- The left hand of a toy robot: a closed cartoon glove in lime, with three fingers and a thumb.
- Datum: the centre of the wrist, with the hand hanging down from it.
- The forearm ends in a flexible peg of plasticised PVC, 4.2 mm across and 3.4 mm long, whose last 0.4 mm is tapered. A cuff 8.4 mm across sits just above the datum.
- The hand never comes off and doesn't turn.
- A child pulls it with 67 N, straight down or sideways.
- It swings into faces, furniture and floors, and the toy is dropped from 900 mm.
- 100,000 a year.

A hand that swings into faces should be soft, and it has to stay on a flexible peg. I mould it in plasticised PVC, Shore A 95, in lime, and bond it on for good. The socket is 4.3 mm across. About 3 mm of full peg gives 40 mm² of bond, so 67 N means 1.7 MPa.

Fingers, thumb and palm are blended into one smooth skin with soft creases, about 16 mm across. There are no sharp grooves to tear from or to trap dirt, and the shape comes out of the mould cleanly.

A lump this thick cools slowly. The hole therefore runs on below the socket, 3.6 mm across to 7.4 mm deep and then 2.8 mm to 10.6 mm, all tapered and made by the same slide. The mould parts through the middle finger and steps up to the thumb, so both halves clear the curled fingers.

The part in build123d (millimetres):

```python
"""Left fist."""

from functools import cache
from math import cos, dist, exp, radians, sin, tan
from build123d import *

RIB_DRAFT = 0.7
PLAY = 0.1
BOND = 0.05
LEAD_IN = 0.3
WRIST_R = 2.1
WRIST_L = 3.4
WASHER, KNOT_R, KNOT_ROOM = (1.3, 3.8, 0.3), 1.7, 4  # for the right hand, this one's mirror image, which holds a knotted cord: the washer's bore, outside and thickness, the knot's radius, and the room for both
LITTLE_FINGER = ((0, -1.7, -2.6), (-2, -3.5, -4.2), (-4, -5.1, -6.2), (-2.9, -5.2, -8.3), (-0.9, -4.6, -10.1), (1.3, -3.3, -8.3)), 2.9, 2.6
MIDDLE_FINGER = ((-0.8, -0.4, -1.7), (-3.1, -1, -3.9), (-5.1, -1.5, -6.4), (-3.7, -1.3, -8.8), (-1.3, -0.8, -11.1), (1.4, -0.2, -8.6)), 3.3, 2.9
FOREFINGER = ((-0.3, 1.2, -2.4), (-2.5, 2.1, -4.1), (-4.5, 2.7, -6.2), (-3.2, 3.1, -8.4), (-1.2, 3.2, -10.5), (0.9, 3.3, -8.4)), 3.2, 2.7
THUMB = ((1, 1.2, -2.1), (3.3, 3.3, -4.5), (5, 4.2, -7.3), (2.9, 2.4, -7.3)), 3.1, 2.6
HEEL = ((-0.6, -2.6, -3.7), (1.9, -1.9, -3.1), (3.4, 2.2, -3.8)), 2.8, 3.2
PALM = ((-0.8, -2.2, -6.4), (1.7, 0.3, -6.2), (-1, 2.6, -6)), 3.1, 3.3
GLOVE_CENTRE, GLOVE_BLEND = (0, 0.5, -6), 0.42  # the larger the blend, the softer the creases
GLOVE_CORE = (1.4, 10.6)  # radius and depth of the hole that cores it out


def slope(angle):
    return tan(radians(angle))


def cone(a, b, ra, rb):
    a, b = Vector(a), Vector(b)
    at, length = Plane(a, z_dir=b - a), (b - a).length
    return Solid.make_cylinder(ra, length, at) if ra == rb else Solid.make_cone(ra, rb, length, at)


def pin(tip, root, d):
    """A round boss or core pin: d across at its tip, drafted toward its root."""
    return cone(tip, root, d / 2, d / 2 + (Vector(root) - Vector(tip)).length * slope(RIB_DRAFT))


def dowel(root, way, d, length):
    """A moulded locating pin with a lead-in."""
    tip = d / 2 - length * slope(RIB_DRAFT)
    with BuildPart() as peg:
        with BuildSketch(Plane.XZ):
            Polygon((0, 0), (d / 2, 0), (tip, length - LEAD_IN), (tip - LEAD_IN, length), (0, length), align=None)
        revolve(axis=Axis.Z)
    return facing(root, way) * peg.part


def facing(point, way):
    """The place of a piece that stands at point with its z along way."""
    return Plane(point, z_dir=way).location


def glove_skin():
    """One smooth skin, lofted from wrist to knuckles over fingers, thumb and palm, which blend into each other."""
    limbs = []
    for joints, root, tip in (LITTLE_FINGER, MIDDLE_FINGER, FOREFINGER, THUMB, HEEL, PALM):
        path = Edge.make_spline([Vector(p) for p in joints])
        limbs.append([(tuple(path @ (k / 32)), root + (tip - root) * k / 32) for k in range(33)])

    def skin(down, turn):
        way, inner, outer = (sin(radians(down)) * cos(radians(turn)), sin(radians(down)) * sin(radians(turn)), cos(radians(down))), 0, 12
        while outer - inner > 0.001:
            reach = (inner + outer) / 2
            point = [c + w * reach for c, w in zip(GLOVE_CENTRE, way)]
            inside = sum(exp(max(r - dist(point, at) for at, r in limb) / GLOVE_BLEND) for limb in limbs) > 1
            inner, outer = (reach, outer) if inside else (inner, reach)
        return Vector(point)

    turns, downs = range(90, 451, 6), (1, 3, *range(6, 175, 6), 177, 179)
    rings = [Wire([Edge.make_spline([skin(down, turn) for turn in turns[:-1]], periodic=True, parameters=list(turns))]) for down in downs]
    return Solid.make_loft([Vertex(skin(0, 0)), *rings, Vertex(skin(180, 0))])


@cache
def make_left_fist():
    """Hangs along -z from the wrist; the palm looks along +x."""
    with BuildPart() as fist:
        add(glove_skin())
        split(bisect_by=Plane.XY, keep=Keep.BOTTOM)
        # The socket for the wrist, 0.4 deeper than the peg for a cord's washer in the right hand, and under it the hole that takes the cord's knot there; here that hole only cores out the lump
        add(pin((0, 0, -WRIST_L - WASHER[2] - PLAY), (0, 0, 1), 2 * (WRIST_R + BOND)), mode=Mode.SUBTRACT)
        add(dowel((0, 0, 0), (0, 0, -1), 2 * KNOT_R + 0.2, WRIST_L + KNOT_ROOM), mode=Mode.SUBTRACT)
        add(dowel((0, 0, 0), (0, 0, -1), 2 * GLOVE_CORE[0], GLOVE_CORE[1]), mode=Mode.SUBTRACT)
    return fist.part


result = make_left_fist()
```
